This nut holds a propeller on its motor, on the rotors that turn anticlockwise seen from above. The motor has an M6 × 1 right-hand stud that stands 14 mm above a 12 mm seat. The propeller's hub sits on that seat. It is 6 mm thick and 15 mm across, with a 6.1 mm bore. Torque peaks at 0.15 N m, and the rotor reaches 8,500 rpm, so the nut must run true. Students change propellers at the bench and shouldn't need a spanner that fits. The aircraft perches with its top toward a door and runs its rotors there, which leaves about 50 mm above the hub. Four a year.

At 8,500 rpm balance matters, so I turn it from 6061 aluminium with thread and outside on one axis, and anodise it. The grip needed is modest: 0.15 N m over two faces at 4.5 mm mean radius and a friction of 0.2 takes about 83 N, which an M6 thread gives easily.

The base is 16 mm across and covers the 15 mm hub. Above the hub 8 mm of stud is left. The thread is 12 mm deep, so the nut clamps the hub before the stud reaches the bottom.

For tightening, a 2.5 mm cross hole at 18.5 mm takes any thin rod. The drilled bore ends at 15 mm, so solid metal stays between them. The nut is 25 mm high and curves in to a 4 mm nose. When the rotor speeds up anticlockwise, the nut lags and tightens on its right-hand thread.

CAD program (OpenSCAD, mm):

```openscad
// Spinner.

$fn = 96;

MOTOR_SHAFT = 6;
SPINNER_D = 16;
SPINNER_H = 25;
SPINNER_SKIRT = 7;
SPINNER_NOSE = 4;
SPINNER_TAP = 12;
TOMMY_D = 2.5;
TOMMY_Z = 18.5;

eps = 0.01;

// The ogive leaves the skirt upright and ends at the nose.
ogive_w = (SPINNER_D - SPINNER_NOSE) / 2;
ogive_h = SPINNER_H - SPINNER_SKIRT;
ogive_r = (ogive_w * ogive_w + ogive_h * ogive_h) / (2 * ogive_w);
ogive_angle = atan2(ogive_h, ogive_r - ogive_w);
ogive_steps = 32;

// A blind hole down from z = 0, with the drill's point.
module drilled(d, depth) {
    point = d / 2 / tan(59);
    rotate_extrude()
        polygon([
            [0, -depth - point],
            [d / 2, -depth],
            [d / 2, eps],
            [0, eps]
        ]);
}

module body() {
    rotate_extrude()
        polygon(concat(
            [[0, SPINNER_H], [0, 0], [SPINNER_D / 2, 0]],
            [for (i = [0 : ogive_steps])
                let (a = ogive_angle * i / ogive_steps)
                [SPINNER_D / 2 - ogive_r + ogive_r * cos(a),
                 SPINNER_SKIRT + ogive_r * sin(a)]]
        ));
}

difference() {
    body();

    rotate([180, 0, 0])
        drilled(MOTOR_SHAFT - 1, SPINNER_TAP + 1.5);
    translate([0, 0, -eps])
        cylinder(d = MOTOR_SHAFT, h = SPINNER_TAP + eps);

    translate([0, 0, TOMMY_Z])
        rotate([0, 90, 0])
            cylinder(d = TOMMY_D, h = SPINNER_D, center = true);
}
```
